What we need here is the heated plate that a desktop printer prints on. It moves back and forth at 150 mm/s, so weight counts.

The print area is 220 x 220. A self-adhesive film, 235 mm square, covers the top and must lie flat over everything. A self-adhesive foil heater of 215 x 215 and 220 W goes on the underside, with 14 mm openings round the screws. The plate should be evenly warm at 100 °C.

It hangs on four M4 countersunk screws, 170 mm apart each way and centred. Each is held by a nut against the underside and passes down through a spring to a carriage hole of 4.5 mm. The head is 8.96 mm across with a 90 degree cone. The print weighs up to 1 kg. We'll need 3,000 a year.

Even heat and low weight point to aluminium. At 235 x 235 x 3 mm the plate weighs 0.44 kg; steel of the same size would be about 1.3 kg and spread the heat worse. I use 5052-H32 sheet, laser-cut, then drilled and countersunk. It stays bare, as film and heater cover nearly all of it.

The plate is as large as the film, which leaves 7.5 mm round the print area. Its corners have a 3 mm radius.

The thickness has to hold the screw heads. A cone from 8.96 to 4.5 mm is 2.2 mm deep, so 3 mm leaves a short straight hole below it and the head lies flush under the film. A thinner 2 mm sheet would let the cone break through.

Heating by 80 K widens the screw square by about 0.3 mm each way, which moves each screw 0.23 mm along the diagonal. The 0.25 mm of play round each screw in the carriage takes that up, so the plate isn't forced to bow.

The part in FreeCAD (millimetres):

```python
"""Bed plate."""

import FreeCAD as App
import Part
from FreeCAD import Vector

SIDES = (-1, 1)
SUNK = {3: (6.72, 1.86, 2), 4: (8.96, 2.48, 2.5)}
CLEAR = {2: 2.4, 3: 3.4, 4: 4.5, 5: 5.5}
BED_CORNER = 3
BED_S = 235
BED_T = 3
BED_PITCH = 170
BED_SCREWS = [(a * BED_PITCH / 2, b * BED_PITCH / 2) for a in SIDES for b in SIDES]

bed = Part.makeBox(BED_S, BED_S, BED_T, Vector(-BED_S / 2, -BED_S / 2, 0))
corners = [e for e in bed.Edges if e.BoundBox.ZLength > BED_T / 2]
bed = bed.makeFillet(BED_CORNER, corners)

sink_r = SUNK[4][0] / 2
for x, y in BED_SCREWS:
    bed = bed.cut(Part.makeCylinder(CLEAR[4] / 2, BED_T, Vector(x, y, 0)))
    # 90 degree countersink: as deep as its radius
    bed = bed.cut(Part.makeCone(0, sink_r, sink_r, Vector(x, y, BED_T - sink_r)))

result = bed.removeSplitter()
Part.show(result)
```
